One thumb control runs a cordless corkscrew forwards or backwards, and it must return to the middle by the force of the switch leaves below it. Measured from its pivot axis, the outer wall lies between 1.2 and 2.8 mm above, with a window of 10 × 45.3 mm; two open seats for 2 mm pins stand 3.7 to 6.3 mm either side of the centreline; the chassis face under both ends lies 1.2 mm below. The two leaves lie 2.0 mm below the axis, 11.5 mm up and down from it and 1.2 mm to the right of the centreline, and each closes its contact and stops after 0.74 mm. Thumb force should stay under 8 N but may reach 30 N in misuse, and wet fingers must find the control and tell its ends apart; we need 300,000 a year.

ABS in an open-and-shut mould, parted on the pin axis and along the skirt, gives this control in one piece. It is a shell 44.5 × 9.5 mm with 1.1 mm sides and a top 1.5 mm thick in the middle. The face stands 6.7 mm above the axis, so nearly 4 mm proud of the wall, and is dished by 0.6 mm.

Two nubs reach down to the leaves. A sunk arrow 16.5 mm out marks each end; pressing there gives the thumb a lever of 1.4 over them. The contact closes at 0.74 / 11.5, or 3.7°. The skirt's ends are relieved by 0.8 mm, which leaves 2 mm over the chassis and room for about 5°, so the contact always closes first.

The pins reach 5.5 mm each side and hook behind the 10 mm window. Their lower half is round and bevelled, to turn in the seats and snap in; the upper half is square and 4.5 mm wide, to stay in.

The part in CadQuery (millimetres):

```python
"""Rocker."""

import math
import cadquery as cq

WALL = 1.5
ROCKER_L = 44.5
ROCKER_W = 9.5
ROCKER_FACE = 24.3
ROCKER_DISH = 0.6
ROCKER_CHAMFER, ARROW_AT, ARROW_SIDE = 1.1, 16.5, 3.2
PIVOT_Y = 17.6
PIVOT_D = 2
PIVOT_REACH = 5.5
HOOK_W = 4.5
RELIEF = 0.8
NUB_X, NUB_AT, NUB_R, NUB_FLAT = 1.2, 11.5, 1.3, 0.9
DECK_Y = 13.6
LEAF_T = 0.4
LEAF_BEND = 0.8
LEAF_ANGLE = 2.4
LEG_X = -12.6
RAIL_T = 0.5
DIMPLE_H = 0.3
LEAF_ROOT, PAD_H, LEAF_SLOPE = LEG_X + LEAF_BEND, RAIL_T + DIMPLE_H, math.tan(math.radians(LEAF_ANGLE))
LEAF_BOW = 0.2  # under its preload a leaf bows up to its nub by so much; it is drawn straight
NUB_LIFT = PAD_H + LEAF_T + (NUB_X + NUB_FLAT - LEAF_ROOT) * LEAF_SLOPE + LEAF_BOW


def skirt_relief():
    """Lets the rocker swing 5 degrees, so that the contacts always close before it meets the chassis"""
    return (
        cq.Workplane("YZ")
        .polyline([(2 * PIVOT_D, 0), (ROCKER_L / 2 + 2, 0), (ROCKER_L / 2 + 1, RELIEF), (ROCKER_L / 2 - 1, RELIEF)])
        .close()
        .extrude(ROCKER_W, both=True)
        .mirror("XZ", union=True)
    )


height, wall = ROCKER_FACE - PIVOT_Y, 1.1
ceiling = height - ROCKER_DISH - WALL

outline = cq.Sketch().rect(ROCKER_W, ROCKER_L).vertices().fillet(ROCKER_CHAMFER + 0.3)
rocker = cq.Workplane("XY").placeSketch(outline).extrude(height + 1, taper=1.5)

# dished face
dish = (
    cq.Workplane("YZ")
    .moveTo(-ROCKER_L / 2, height)
    .threePointArc((0, height - ROCKER_DISH), (ROCKER_L / 2, height))
    .lineTo(ROCKER_L / 2, height + 2)
    .lineTo(-ROCKER_L / 2, height + 2)
    .close()
    .extrude(ROCKER_W, both=True)
)
rocker = rocker.cut(dish).faces(">Z").edges().chamfer(ROCKER_CHAMFER)

arrows = (
    cq.Workplane("XY", origin=(0, 0, height - ROCKER_DISH))
    .polarArray(ARROW_AT, 90, 360, 2)
    .polygon(3, 2 * ARROW_SIDE / math.sqrt(3))
    .extrude(1)
)
cavity = cq.Workplane("XY").rect(ROCKER_W - 2 * wall, ROCKER_L - 2 * wall).extrude(ceiling, taper=1.5)
rocker = rocker.cut(arrows).cut(cavity).cut(skirt_relief())

# nubs that press the leaves
nub_h = ROCKER_FACE - ROCKER_DISH - WALL - DECK_Y - NUB_LIFT
nub = cq.Solid.makeCone(NUB_R - nub_h * math.tan(math.radians(1)), NUB_R, nub_h)
nubs = (
    cq.Workplane("XY", origin=(0, 0, ceiling - nub_h))
    .pushPoints([(NUB_X, -NUB_AT), (NUB_X, NUB_AT)])
    .eachpoint(lambda loc: nub.moved(loc))
)
rocker = rocker.union(nubs).faces("<Z").edges().fillet(0.3)

# pivot pins: round with a lead-in below, wide and square above to hook behind the window
pin, root = PIVOT_D / 2, ROCKER_W / 2 - wall
pin_profile = (
    cq.Workplane("XZ")
    .polyline([(root, -pin), (PIVOT_REACH - 0.9, -pin), (PIVOT_REACH, 0.2), (PIVOT_REACH, pin), (root, pin)])
    .close()
    .extrude(HOOK_W, both=True)
    .mirror("YZ", union=True)
)
pins = (
    cq.Workplane("YZ")
    .circle(pin)
    .extrude(PIVOT_REACH, both=True)
    .union(cq.Workplane("XY").box(2 * PIVOT_REACH, HOOK_W, pin, centered=(True, True, False)))
    .intersect(pin_profile)
)

result = rocker.union(pins)
```
